- Supports the right side of a robot's elbow, opposite the gear unit that locates the joint. The elbow swings through 289°.
- Datum: the outer seat on the arm's cheek; depths count inward.
- Cheek: bore 66 H7, 6.5 deep; seat faced to 90 mm; four M4 threads on a 77 mm circle.
- Bearing: 50 x 65 x 7, fixed in the elbow by its outer ring, lying from 10 to 17 mm deep. It must not be squeezed endways.
- A wire harness, 12 mm thick with larger plugs, passes along the axis and bends at both ends.
- Radial load up to 1.8 kN; 1,000 a year.

The harness decides the shape: the part is a short hollow journal with a flange, bored 40 mm so that the plugs pass. That leaves 5 mm of wall under the bearing. In shear, 1,800 N on 707 mm² is only 2.5 MPa, so the big bore costs nothing in strength.

It is turned from C45. The bearing's inner ring must be free to slide on the journal, and steel wears less there than aluminium. Pilot and journal are cut in one set-up, which keeps them concentric, and the part is blackened.

The 66 mm spigot fills the cheek's bore with 0.02 mm of play and takes the radial load, so the four screws only hold the 4 mm flange down. The journal's shoulder stops 0.5 mm short of the bearing. The gear alone then locates the elbow endways. Chamfers of 1 and 2 mm at the bore's ends protect the wires.

CAD program (CadQuery, mm):

```python
"""J3 trunnion.

z = 0 is the cheek's outer seat and +z points outward, so the brief's depths are negative here.
CHEEK_GAP, CHEEK_SEAT and the trunnion's seat and end count outward from the arm's middle plane.
"""

import cadquery as cq

LEAD = 0.5
FIT = 0.02
FLOAT = 0.5
CLEAR = {3: 3.4, 4: 4.5, 5: 5.5, 6: 6.6, 8: 9, 10: 12}
CHEEK_GAP = 55.5
CHEEK_SEAT = 62

bearing = (50, 65, 7)  # bearing 6810
flange, thick, spigot, circle, m, bore = 88, 4, 66, 77, 4, 40
seat, end = CHEEK_SEAT, 45

# The gear unit opposite locates the joint, so the bearing floats on this journal.
journal, tip = (bearing[0] - FIT) / 2, end - seat
shoulder = tip + bearing[2] + FLOAT
gap = CHEEK_GAP - seat
spigot_r = (spigot - FIT) / 2

# A half section (radius, height)
profile = [
    (bore / 2, tip + 1),
    (bore / 2 + 1, tip),
    (journal - LEAD, tip),
    (journal, tip + LEAD),
    (journal, shoulder),
    (journal + 2, shoulder),
    (journal + 2, gap),
    (spigot_r - LEAD, gap),
    (spigot_r, gap + LEAD),
    (spigot_r, 0),
    (flange / 2, 0),
    (flange / 2, thick - LEAD),
    (flange / 2 - LEAD, thick),
    (bore / 2 + 2, thick),
    (bore / 2, thick - 2),
]

result = (
    cq.Workplane("XZ")
    .polyline(profile)
    .close()
    .revolve(360, (0, 0, 0), (0, 1, 0))
    # screws
    .faces(">Z")
    .workplane(origin=(0, 0, 0))
    .polarArray(circle / 2, 0, 360, 4)
    .hole(CLEAR[m])
)
```
